In a soft prosthetic thumb a thin line would saw through the rubber. A rigid insert in the first pad must carry it.

- Line: 0.5 mm braided polyethylene, pulling 30 N.
- It enters 9.5 mm below the thumb's outer face and leaves 7 mm below it, some 13.5 mm further on. The outer face is an arc of 66 mm radius.
- At the entry the thumb bends up to 45 degrees, at the exit up to 35. The insert may reach the pad's sloping end faces but not stand out of them.
- The pad is soft rubber, 13 mm wide, from 5 to 13 mm below the outer face. The outer 5 mm is stiffer rubber, which has to take the load. Both are cast round the insert.
- Thousands of grips a month must not fray the line.
- 20 a year.

The thumb is curved even when open, so the line already turns by 4 degrees at the first bend and by 31 at the second. When the thumb is fully bent, it turns by 49 and 66 degrees, and pulls the insert toward the palm, out of the stiff rubber: about 2 x 30 x sin 24.5° = 25 N at the first bend and 2 x 30 x sin 33° = 33 N at the second, each shared with the piece beyond. That leaves about 29 N here.

A keel therefore reaches up into the stiff layer, with a flange 9 mm wide on a 5 mm web. Its two wings offer some 50 mm², so the rubber sees about 0.6 MPa. A cross rib keeps the insert from sliding along.

The bore is 1.2 mm and flares at both ends with a 3 mm radius, on which the line bears with 30 / (3 x 0.5) = 20 MPa. A sharp mouth would cut it. The body is only 5 mm wide, which leaves soft rubber at both sides for gripping.

Curved keel and flared bore suit sintered PA12, which needs no supports. Tumbling stones don't reach into so narrow a bore, so a fine abrasive cord, drawn to and fro through it and over the palm's side of both mouths, smooths them.

The model, in CadQuery:

```python
"""Thumb root core. The origin is the centre of the outer face's arc; the second bend lies on +x, the thumb's root toward +z."""

from math import atan2, cos, degrees, radians, sin, sqrt
import cadquery as cq

THICK, NOTCHES, BENDS, TENDONS = 13, (3, 23), (45, 35), (9.5, 7)
DIGIT_R, DIGIT_W, BACK_T = 66, 13, 5
HINGES, THUMB_RELIEF = (3, 4), 32
CORE_W, CORE_WALL, CORE_BORE = 5, 2, 1.2
KEEL_W, KEEL_DEPTHS, KEEL_INSET = 9, (1.8, 3.2), 2.5  # the inset in degrees from the pad's ends
KEEL_RIB, KEEL_RIB_DEEP = 1.6, 8
MOUTH_R, MOUTH_ARC = 3, 40  # the tendon bends over this radius at a notch: 20 MPa on the nylon at the thumb's 30 N
MOUTH_D = CORE_BORE + 2 * MOUTH_R * (1 - cos(radians(MOUTH_ARC)))


def polar(r, angle):
    return r * cos(radians(angle)), r * sin(radians(angle))


def along(angle, depth):
    return polar(DIGIT_R - depth, NOTCHES[-1] - angle)


def along3(angle, depth):
    x, z = along(angle, depth)
    return cq.Vector(x, 0, z)


def slant(notch):
    """Of a notch's faces, which meet just past the whole bend."""
    return (BENDS[notch] + 1) / 2


def flank(notch, depth, opening):
    """The angle at which a notch's face reaches this depth; opening is its slant, + toward the tip."""
    lean, r = radians(opening), DIGIT_R - HINGES[notch] / 2
    run = r * cos(lean) - sqrt((DIGIT_R - depth) ** 2 - (r * sin(lean)) ** 2)
    return NOTCHES[notch] + degrees(atan2(run * sin(lean), r - run * cos(lean)))


def pad_ends(depth):
    """Where a pad begins and ends at this depth, as angles."""
    return flank(0, depth, THUMB_RELIEF), flank(1, depth, -slant(1))


def pad_bore():
    """The tendon's way through a pad: a plane at its entry, looking along it, and its length."""
    entry, leave = (along3(pad_ends(depth)[end], depth) for end, depth in enumerate(TENDONS))
    return cq.Plane(origin=entry, xDir=(0, 1, 0), normal=leave - entry), (leave - entry).Length


def core_span():
    """Where a core's bore begins and ends on the palm's side, where the tendon bears."""
    bore = pad_bore()[0]
    depths = [depth + MOUTH_D / 2 for depth in TENDONS]
    return [bore.toLocalCoords(along3(pad_ends(depth)[end], depth)).z for end, depth in enumerate(depths)]


def trumpet(start, stop):
    """A bore along z, which flares at its ends."""
    r, flare = CORE_BORE / 2, MOUTH_R * sin(radians(MOUTH_ARC))
    mid_x = r + MOUTH_R * (1 - cos(radians(MOUTH_ARC / 2)))
    mid_z = flare - MOUTH_R * sin(radians(MOUTH_ARC / 2))
    return (
        cq.Workplane("XZ")
        .moveTo(0, start - MOUTH_R)
        .lineTo(MOUTH_D / 2, start - MOUTH_R)
        .lineTo(MOUTH_D / 2, start)
        .threePointArc((mid_x, start + mid_z), (r, start + flare))
        .lineTo(r, stop - flare)
        .threePointArc((mid_x, stop - mid_z), (MOUTH_D / 2, stop))
        .lineTo(MOUTH_D / 2, stop + MOUTH_R)
        .lineTo(0, stop + MOUTH_R)
        .close()
        .revolve(360, (0, 0), (0, 1))
    )


def sector(outer, outer_ends, inner, inner_ends, width):
    top = [along(angle, outer) for angle in (outer_ends[0], sum(outer_ends) / 2, outer_ends[1])]
    bottom = [along(angle, inner) for angle in (inner_ends[0], sum(inner_ends) / 2, inner_ends[1])]
    return (
        cq.Workplane("XZ")
        .moveTo(*top[0])
        .threePointArc(top[1], top[2])
        .lineTo(*bottom[2])
        .threePointArc(bottom[1], bottom[0])
        .close()
        .extrude(width / 2, both=True)
    )


def keel():
    """A core's hold in the back: a web, a flange on it, and a rib across both."""
    start, stop = pad_ends(BACK_T)
    ends = (start + KEEL_INSET, stop - KEEL_INSET)
    rib = [sum(ends) / 2 + degrees(side / DIGIT_R) for side in (-KEEL_RIB / 2, KEEL_RIB / 2)]
    web = sector(KEEL_DEPTHS[0], ends, BACK_T + 0.5, ends, CORE_W)
    flange = sector(KEEL_DEPTHS[0], ends, KEEL_DEPTHS[1], ends, KEEL_W)
    return web.union(flange).union(sector(KEEL_DEPTHS[0], rib, KEEL_RIB_DEEP, rib, KEEL_W))


def core_room():
    """What a core takes of its pad: the middle, from the back to just under the tendon."""
    bore, length = pad_bore()
    return (
        cq.Workplane(bore)
        .workplane(offset=-CORE_W)
        .moveTo(0, (THICK - CORE_WALL) / 2)
        .rect(CORE_W, THICK + CORE_WALL)
        .extrude(length + 2 * CORE_W)
    )


def digit_core():
    """Sintered nylon, primed for the silicone. Its ends lie in the notches' faces, and meet as the notch shuts"""
    body = sector(BACK_T, pad_ends(BACK_T), THICK, pad_ends(THICK), DIGIT_W)
    bore = trumpet(*core_span()).val().moved(pad_bore()[0].location)
    return body.intersect(core_room()).union(keel()).cut(cq.Workplane(obj=bore))


result = digit_core()
```
